This former holds the high-voltage windings of a 5 kV flyback transformer. Dimensions are from its axis and lower end.

- Inside it: a wound primary former, 18.3 mm over its cheeks and 18 mm over its wire.
- Around it: a ferrite core with a window 30.1 mm in diameter and 29.2 mm high.
- Windings: four, in series after rectifying, each 150 turns of 0.14 mm enamelled wire (about 0.165 mm over the enamel) and 1,250 V. The highest stands at 5 kV against the primary.
- Both ends of every winding go to a circuit board on one side, +y.
- All is cast in resin under vacuum, so resin must be able to get in.
- Flame rating V0.
- 300 a year. Moulds are excluded; a lathe with stock grooving tools and a mill are at hand.

What wears out enamelled wire here is voltage between neighbouring layers, so I make the windings narrow and deep. A groove 3 mm wide takes about 18 turns a layer, and two layers then differ by at most 300 V. Narrow coils also have little capacitance.

The former is turned from V0 polycarbonate rod, with four equal grooves at 6.5 mm pitch. Ribs of 3.5 mm part the windings. The groove floor is 22 mm in diameter over an 18.5 mm bore, which leaves a 1.75 mm wall: 5 kV across it is 2.9 kV/mm, well within what polycarbonate bears.

The ribs reach 29 mm, 0.55 mm short of the core's outer legs. Each coil fills about half the groove's 3.5 mm depth, and resin covers the rest.

The start of each winding lies at the bottom of its groove. One slot, 2.5 mm wide, is milled through all the ribs down to the floor on the +y side, so the starts can come up there.

CAD program (CadQuery, mm):

```python
"""Secondary former."""

import cadquery as cq

SECTIONS = 4
FORMER_L = 27.5
LEAD_SLOT = 2.5
OUTER_BORE = 18.5
OUTER_D = 22
OUTER_CHEEK_D = 29
SECTION_W, SECTION_PITCH = 3, 6.5  # narrow and deep, for little capacitance
SECTION_Z = [(FORMER_L - SECTION_W) / 2 + (n - (SECTIONS - 1) / 2) * SECTION_PITCH for n in range(SECTIONS)]


def spool(bore, d, cheek_d, grooves, groove_w):
    profile = [(bore / 2, 0), (cheek_d / 2, 0)]
    for z in grooves:
        profile += [
            (cheek_d / 2, z),
            (d / 2, z),
            (d / 2, z + groove_w),
            (cheek_d / 2, z + groove_w),
        ]
    profile += [(cheek_d / 2, FORMER_L), (bore / 2, FORMER_L)]
    return cq.Workplane("XZ").polyline(profile).close().revolve(360, (0, 0), (0, 1))


former = spool(OUTER_BORE, OUTER_D, OUTER_CHEEK_D, SECTION_Z, SECTION_W)

# each section's start comes up in this slot
lead_slot = (
    cq.Workplane("XY")
    .box(LEAD_SLOT, OUTER_CHEEK_D, FORMER_L, centered=(True, False, False))
    .translate((0, OUTER_D / 2, 0))
)

result = former.cut(lead_slot)
```
